- Joins a spray gun's arm to the crossbar of a lift, and lets the user set the gun's spacing and its reach.
- Crossbar: 30 mm tube, horizontal, hard chromed; the clamp slides along it.
- Arm: 30 mm aluminium tube, horizontal, at right angles to the crossbar and passing above it.
- Each setting must loosen without disturbing the other, with a hexagon key.
- Load: 10 kg on the gun, 460 mm ahead of the crossbar. That is 45 Nm at rest and about 140 Nm when the lift brakes hard and the crossbar swings.
- The clamp must conduct, since it earths the arm.
- Overspray, frequent resetting by hire customers.
- Four per machine, 800 a year.

Two settings that must not disturb each other call for two separate grips in one block. The lower bore takes the crossbar and is slit downward. The upper bore takes the arm and is slit upward. The bores are 40 mm apart, so 9.9 mm of solid metal stays between them.

Each slit is closed by two M6 screws, 24 mm from the bore's axis. At about 10 kN each and a friction of 0.15, they hold 2 x 0.15 x 20,000 N x 0.015 m = 90 Nm. The screws also lever the jaw about its far wall, at 44 mm against the tube's 20 mm, which about doubles that. The grip still needs a test.

The block is sawn from 42 mm square 6061-T6 bar, 106 mm long, which leaves 6 mm beside each bore. Both bores are milled to 30.1 mm before slitting, while the block is still stiff, and chamfered to lead the tube in. It stays bare, because a coating would break the earth path.

The part in CadQuery (millimetres):

```python
"""Cross clamp. Two slit bores at right angles: the crossbar below, along y, and a gun arm above, along x."""

import cadquery as cq

CLAMP_BORE = 30.1
SLIT = 2
CROSS_SIDE, CROSS_OFFSET, CROSS_END, CROSS_SCREW, CROSS_SCREWS, CROSS_SINK = 42, 40, 33, 24, 22, 7
CLEARANCE = {3: 3.4, 4: 4.5, 5: 5.5, 6: 6.6, 8: 9, 10: 11, 12: 13.5}
SIDES = (-1, 1)


def clamp_bore(length):
    """A bore for the 30 mm tube, with a lead-in at each end."""
    r, half = CLAMP_BORE / 2, length / 2
    profile = [(0, -half), (r + 0.5, -half), (r, 0.5 - half), (r, half - 0.5), (r + 0.5, half), (0, half)]
    return cq.Workplane("XY").polyline(profile).close().revolve(360, (0, 0), (0, 1))


half = CROSS_SIDE / 2
bore = clamp_bore(CROSS_SIDE)
lower_slit = cq.Workplane("XY", origin=(0, 0, -CROSS_END)).box(
    SLIT, CROSS_SIDE, CROSS_END, centered=(True, True, False)
)
upper_slit = cq.Workplane("XY", origin=(0, 0, CROSS_OFFSET)).box(
    CROSS_SIDE, SLIT, CROSS_END, centered=(True, True, False)
)
clamp = (
    cq.Workplane("XY", origin=(0, 0, -CROSS_END))
    .box(CROSS_SIDE, CROSS_SIDE, CROSS_OFFSET + 2 * CROSS_END, centered=(True, True, False))
    .cut(bore)
    .cut(bore.rotate((0, 0, 0), (0, 0, 1), 90).translate((0, 0, CROSS_OFFSET)))
    .cut(lower_slit)
    .cut(upper_slit)
)

lower = [(side * CROSS_SCREWS / 2, -CROSS_SCREW) for side in SIDES]
upper = [(side * CROSS_SCREWS / 2, CROSS_OFFSET + CROSS_SCREW) for side in SIDES]
for screws, face in (
    (lower, cq.Workplane("YZ", origin=(half, 0, 0))),
    (upper, cq.Workplane("XZ", origin=(0, -half, 0))),
):
    clamp = (
        clamp.copyWorkplane(face)
        .pushPoints(screws)
        .hole(6, CROSS_SIDE)
        .pushPoints(screws)
        .cboreHole(CLEARANCE[6], 11, CROSS_SINK, half)
    )

result = clamp
```
